- Job: the floor of a six-legged rover's body. It ties six hip servos together and carries the controller's hatch.
- Datum: body centre, bearings from +x.
- Hip pivots: an M3 screw at radius 155, at 30, 90, 150, 210, 270 and 330 degrees. Each pushes sideways in the plate's plane with about 55 N.
- Servo holders: two 2.9 mm screws each, 115 out on the same bearings, 12 to either side.
- Side wall: two 2.9 mm screws, 139 out at 300 degrees, 28 to either side.
- Controller: a 96 x 116 board centred at x = 38 must pass downward. Its hatch has four M3 screws on 70 x 132 about that centre, driven from below.
- Room: a hip block 32 wide, its inner face 35 from the pivot, sweeps 60 degrees either side of radial at the plate's level.
- Dry hall, sand. The workshop's tumbler takes 200 mm at most.
- Five a year.

The plate is flat and full of holes, and only five are needed, so it is cut by laser from 1.52 mm aluminium 5052. The pivots load it in its own plane: 55 N on a 3 mm screw is 55 / (3 x 1.52) = 12 MPa, which thin sheet carries easily.

The outline is a hexagon of 312 mm across flats with its corners cut at 171 mm. Its edge lies 21.8 mm from each pivot, measured square to the flat. At full swing the hip block's corner comes to 22.3 mm, so 0.5 mm is left and the flats cannot move out.

The opening is 100 x 120 mm, 2 mm clear of the board all round. Four 4.2 mm holes take press-in M3 nuts, because nobody can hold a loose nut inside the closed body. The screw holes are 3.4 mm. They repeat on all six sides, together with a grid of spare holes. The plate is too large for the tumbler, so its rim and opening are chamfered on the mill, 0.3 mm on both faces. The program draws these edges square, so the chamfer must be ordered with the part.

CAD program (CadQuery, mm):

```python
"""Bottom plate."""

import math
import cadquery as cq

M3_FREE = 3.4
CLINCH_HOLE = 4.2
BODY_FLAT = 156
BODY_CORNER = 171
BODY_T = 1.52
HIP_R, FIRST_HIP = 155, 210
GRID_ROWS, GRID_PITCH = (109, 139), 28
HOLDER_SCREW = (40, 12)
BOARD_X = 38
BOARD_R = 3
HATCH_OPENING = (100, 120)
HATCH_SCREWS = (70, 132)


def sin(angle):
    return math.sin(math.radians(angle))


def cos(angle):
    return math.cos(math.radians(angle))


def polar(r, angle, across=0):
    """The point r out along that bearing, and across to its left."""
    return r * cos(angle) - across * sin(angle), r * sin(angle) + across * cos(angle)


HIP_BEARINGS = [FIRST_HIP + 60 * k for k in range(6)]
GRID_HOLES = [polar(row, 60 * k, s * GRID_PITCH) for k in range(6) for row in GRID_ROWS for s in (-1, 0, 1)]
HOLDER_HOLES = [polar(HIP_R - HOLDER_SCREW[0], a, s * HOLDER_SCREW[1]) for a in HIP_BEARINGS for s in (-1, 1)]
HIP_HOLES = [polar(HIP_R, a) for a in HIP_BEARINGS]


def hexagon(flat):
    """A hexagonal plate, flat from its centre to each side, with a corner on +x."""
    return cq.Workplane("XY").polygon(6, 2 * flat / cos(30)).extrude(BODY_T)


def make_bottom_plate():
    body = (
        hexagon(BODY_FLAT)
        .rotate((0, 0, 0), (0, 0, 1), 30)
        .intersect(hexagon(BODY_CORNER))
        .edges("|Z")
        .fillet(10)
    )
    hatch = (
        cq.Workplane("XY", origin=(BOARD_X, 0, 0))
        .rect(*HATCH_OPENING)
        .extrude(BODY_T)
        .edges("|Z")
        .fillet(BOARD_R)
    )
    screws = (
        cq.Workplane("XY")
        .pushPoints(GRID_HOLES + HOLDER_HOLES + HIP_HOLES)
        .circle(M3_FREE / 2)
        .extrude(BODY_T)
    )
    clinch_nuts = (
        cq.Workplane("XY", origin=(BOARD_X, 0, 0))
        .rarray(*HATCH_SCREWS, 2, 2)
        .circle(CLINCH_HOLE / 2)
        .extrude(BODY_T)
    )
    return body.cut(screws).cut(hatch).cut(clinch_nuts)


result = make_bottom_plate()
```
